In five joints of a teaching robot a hollow tube is turned by a 15-tooth pinion of module 1, on 22.5 mm centres. Design the gear on the tube, for a 2:1 reduction; 300 are needed a year. Along the axis, start at the face of a bearing's inner ring, 21.2 mm across, and measure away from it. A spacer 23.5 mm across ends the gear's room at 17.8 mm. The pinion's teeth lie from 8.5 to 17.5 mm. The tube is 20 mm in diameter, with two flats 17.48 mm apart from 0.4 to 13.5 mm. A wall stands 17 mm from the axis. The hardest-worked joint peaks at 15 N m and reverses often; grease is packed in at assembly.

Thirty teeth of module 1 give the ratio and the centres, and their 16 mm tip radius clears the wall by 1 mm.

At 15 N m the teeth carry 15,000 / 15 = 1,000 N on an 8 mm face, about 350 MPa at the root by Lewis's formula. That calls for case-hardened 16MnCr5. The gear is turned, hobbed and broached. After hardening, its round seat is ground, and the bore between the flats, which a grinding wheel cannot follow, is wire-cut to size.

The bore's two flats take the torque over 12.6 mm, with 75 MPa at their edges. Past the flats the bore is round, and centres the gear on the full tube. An M5 set screw in the 27 mm hub bears on one flat and only takes up play.

A 21 mm boss at one end touches the bearing's inner ring and not its outer. A 23.5 mm boss at the other meets the spacer. The gear is 17.7 mm long, so 0.1 mm of end play remains.

CAD program (build123d, mm):

```python
"""Spur gear. The flats carry the torque; the set screw only takes up their play.

The face of the bearing's inner ring lies at z = -10, and the brief's distances run from there toward -z.
"""

import math
from build123d import *

SLIP = 0.02
SPUR_MODULE = 1
GEAR_TEETH = 30
SPUR_BACKLASH = 0.06
TUBE_D = 20
TUBE_SHOULDER = 23.5
TUBE_FLATS, GEAR_SEAT, GEAR_BOSS = 17.5, -23, 21  # two flats drive the tube, with 75 MPa at 15 N m; below GEAR_SEAT the gear's bore is round, and centres it
SPINDLE_LONG = 38
SPINDLE_WINDOW = (-28, -10)
SET_SCREW_Z = -16
GEAR_Z = (-27, -19)
GEAR_HUB = 27


def sin(degrees):
    return math.sin(math.radians(degrees))


def cos(degrees):
    return math.cos(math.radians(degrees))


def polar(radius, degrees):
    return radius * cos(degrees), radius * sin(degrees)


def upright(d, high, at=0, mode=Mode.ADD):
    """A cylinder on the z axis, from at up (or down) by high."""
    with Locations((0, 0, at + high / 2)):
        return Cylinder(d / 2, abs(high), mode=mode)


def gear_outline(module, teeth, backlash):
    """Involute teeth of 20 degrees; one points along +x."""
    pitch = module * teeth / 2
    base, root, tip = pitch * cos(20), pitch - 1.25 * module, pitch + module
    unrolled = lambda r: math.degrees(math.sqrt(max(r * r / base ** 2 - 1, 0)) - math.acos(min(base / r, 1)))
    flank = lambda r, k, side: polar(r, k * 360 / teeth + side * (90 / teeth - math.degrees(backlash / 2 / pitch) + unrolled(pitch) - unrolled(r)))
    low, edges = max(base, root + 0.25 * module), []
    for k in range(teeth):
        for side in (-1, 1):
            edges += [Edge.make_line(flank(root, k, side), flank(low, k, side)), Edge.make_three_point_arc(*(flank(r, k, side) for r in (low, (low + tip) / 2, tip)))]
        edges += [Edge.make_line(flank(tip, k, -1), flank(tip, k, 1)), Edge.make_line(flank(root, k, 1), flank(root, k + 1, -1))]
    return Face(Wire(edges))


def spur_gear_bore():
    """Fits a spindle's tube, with its flats toward +y and -y."""
    with BuildSketch(mode=Mode.PRIVATE) as bore:
        Circle((TUBE_D + SLIP) / 2)
        Rectangle(TUBE_D + 1, TUBE_FLATS, mode=Mode.INTERSECT)
    return bore.sketch


with BuildPart() as gear:
    extrude(Pos(0, 0, GEAR_Z[0]) * gear_outline(SPUR_MODULE, GEAR_TEETH, SPUR_BACKLASH), amount=GEAR_Z[1] - GEAR_Z[0], dir=(0, 0, 1))
    upright(GEAR_HUB, SPINDLE_WINDOW[1] - 1 - GEAR_Z[1], GEAR_Z[1])
    upright(TUBE_SHOULDER, GEAR_Z[0] - SPINDLE_WINDOW[0], SPINDLE_WINDOW[0] + 0.2)
    upright(GEAR_BOSS, -1, SPINDLE_WINDOW[1] - 0.1)
    extrude(spur_gear_bore(), amount=SPINDLE_LONG, dir=(0, 0, -1), mode=Mode.SUBTRACT)
    upright(TUBE_D + SLIP, -10, GEAR_SEAT, Mode.SUBTRACT)
    with Locations(Plane.ZX * Pos(SET_SCREW_Z, 0)):
        upright(5, 20, mode=Mode.SUBTRACT)

result = gear.part
```
